- Carries a welding torch in front of a robot's collision sensor.
- Datum: the sensor's front face and the axis of its stem.
- Stem: Ø14 with two flats 12 apart, standing out 20, with an M8 thread in its end. The flats run 12 back from the end and lie parallel to the line from the stem to the torch. Keep 9 mm free between sensor and part, so that the stem can tip.
- Torch barrel: Ø20 × 32, its middle 124 to the side of the stem's axis and 33 ahead of the sensor. Its front leans 20° toward that axis.
- A Ø4 hole, 3.5 deep, in the barrel's side toward the stem fixes its turn and height.
- A separate flat cap closes on the barrel from the far side, with four M5 at 15.5 to either side of the barrel's axis and 8 up and down.
- A cable clip is to be held on by an M6 screw.
- Load: 29 N m if the wrist pushes a stuck torch. Heat and spatter.
- 400 a year.

After a crash or a torch change the wire tip must come back to the same place, so every joint here is located by shape. The holder is milled from a sawn block of 6061-T6, with the head cut on an angle plate.

A socket 11 deep fits the stem's flats and leaves the 9 mm free. The M8 draws it up through the 14 mm that remain. The arm is 30 wide and 25 thick. It is weakest at the socket, where 29 N m on about 1,950 mm³ gives 15 MPa.

The head is 44 wide and 32 long. It holds a U-shaped seat of Ø20 at the 20° lean, open on the far side, so the torch goes in sideways with its cable on. A Ø4 pin in the bottom of the seat enters the barrel's hole. The clamping face lies 0.7 below the top of the barrel, so the cap presses on the torch and not on the head. An M6 thread in the arm's side takes the clip.

The part in CadQuery (millimetres):

```python
"""Torch holder. The origin is the middle of the torch's barrel, and z points back toward the sensor: its front face is z = 33, and the stem's axis is x = -124."""

import math
import cadquery as cq

PITCH = {5: 0.8, 6: 1}
CLEAR = {8: 9}
POINT = 1 / math.tan(math.radians(59))  # a drill's point over its radius


def sin(degrees):
    return math.sin(math.radians(degrees))


def cos(degrees):
    return math.cos(math.radians(degrees))


def blind_holes(on, places, d, depth, pitch=0):
    """Tools for like blind holes, sunk into the workplane; with a pitch, the tapping drill runs on below the thread."""
    drill = round(d - pitch + 0.01, 1)
    drilled = depth + 3 * pitch
    rim = [(0, 0), (d / 2, 0), (d / 2, -depth)]
    if pitch:
        rim += [(drill / 2, -depth), (drill / 2, -drilled)]
    rim.append((0, -drilled - drill / 2 * POINT))
    tool = cq.Workplane("XZ").polyline(rim).close().revolve(360, (0, 0), (0, 1)).val()
    return on.pushPoints(places).eachpoint(lambda place: tool.moved(place), True)


STEM_D = 14
STEM_FLATS, STEM_SOCKET = 12, 11  # two flats on the sensor's stem clock the holder
HOLDER_REACH, HOLDER_TOP, HOLDER_T, HOLDER_STEP = 124, 24, 25, -46  # the torch's axis is the origin
HOLDER_WIDTH, HOLDER_ARM = 44, 30  # across the head and the arm
TORCH_LEAN = 20
TORCH_SEAT = 20
HEAD_HALF = 16
HEAD_BACK = 42
CLAMP_GAP = 0.7
HEAD_FACE = TORCH_SEAT / 2 - CLAMP_GAP
TORCH_PIN, TORCH_PIN_IN = (4, 12), 3  # it clocks the torch and sets its height


def on_torch(across, along):
    return (across * cos(TORCH_LEAN) + along * sin(TORCH_LEAN), along * cos(TORCH_LEAN) - across * sin(TORCH_LEAN))


def torch_face(across):
    """A workplane square to the torch's own x, with its x along y."""
    x, z = on_torch(across, 0)
    return cq.Workplane(cq.Plane((x, 0, z), (0, 1, 0), (cos(TORCH_LEAN), 0, -sin(TORCH_LEAN))))


ARM_CORNER = ((HOLDER_T - HOLDER_TOP - HEAD_HALF / cos(TORCH_LEAN)) * cos(TORCH_LEAN) / sin(TORCH_LEAN), HOLDER_TOP - HOLDER_T)
HEAD_CORNER = on_torch(-HEAD_BACK, HEAD_HALF)
TOP_CORNER = (-50, HOLDER_TOP)
HOLDER = [(-HOLDER_REACH - 20, HOLDER_TOP), (-HOLDER_REACH - 20, HOLDER_TOP - HOLDER_T), ARM_CORNER,
          on_torch(HEAD_FACE, -HEAD_HALF), on_torch(HEAD_FACE, HEAD_HALF), HEAD_CORNER, TOP_CORNER]

holder = (
    cq.Workplane("XZ")
    .polyline(HOLDER).close()
    .extrude(HOLDER_WIDTH / 2, both=True)
    .edges("|Y and <X").fillet(2)
)
for (x, z), radius in ((ARM_CORNER, 8), (HEAD_CORNER, 3), (TOP_CORNER, 8)):
    holder = holder.edges(cq.selectors.NearestToPointSelector((x, 0, z))).fillet(radius)

torch_seat = (
    cq.Workplane(cq.Plane((0, 0, 0), (cos(TORCH_LEAN), 0, -sin(TORCH_LEAN)), (sin(TORCH_LEAN), 0, cos(TORCH_LEAN))))
    .center(TORCH_SEAT / 2, 0)
    .slot2D(2 * TORCH_SEAT, TORCH_SEAT)
    .extrude(20, both=True)
)

arm_y = (HOLDER_WIDTH + HOLDER_ARM) / 4
arm_x = (HOLDER_STEP - HOLDER_REACH - 30) / 2
holder_sides = (
    cq.Workplane("XY", origin=(0, 0, HOLDER_TOP - HOLDER_T - 10))
    .pushPoints([(arm_x, -arm_y), (arm_x, arm_y)])
    .rect(HOLDER_STEP + HOLDER_REACH + 30, (HOLDER_WIDTH - HOLDER_ARM) / 2)
    .extrude(HOLDER_T + 22)
)

stem = cq.Workplane("XY", origin=(-HOLDER_REACH, 0, HOLDER_TOP - STEM_SOCKET))
holder_socket = stem.rect(STEM_D, STEM_FLATS).extrude(STEM_SOCKET).edges("|Z").fillet(3)
holder_stem_hole = stem.circle(CLEAR[8] / 2).extrude(STEM_SOCKET - HOLDER_T)

clip_face = cq.Workplane("XZ", origin=(18 - HOLDER_REACH, -HOLDER_ARM / 2, HOLDER_TOP - HOLDER_T / 2))
holder_clip_hole = blind_holes(clip_face, [(0, 0)], 6, 12, PITCH[6])
holder_cap_holes = blind_holes(torch_face(HEAD_FACE), [(u, v) for u in (-15.5, 15.5) for v in (-8, 8)], 5, 12, PITCH[5])
holder_pin_hole = blind_holes(torch_face(1 - TORCH_SEAT / 2), [(0, 0)], TORCH_PIN[0], TORCH_PIN[1] - TORCH_PIN_IN + 1)

result = (
    holder
    .cut(torch_seat)
    .cut(holder_sides)
    .cut(holder_socket)
    .cut(holder_stem_hole)
    .cut(holder_clip_hole)
    .cut(holder_cap_holes)
    .cut(holder_pin_hole)
)
```
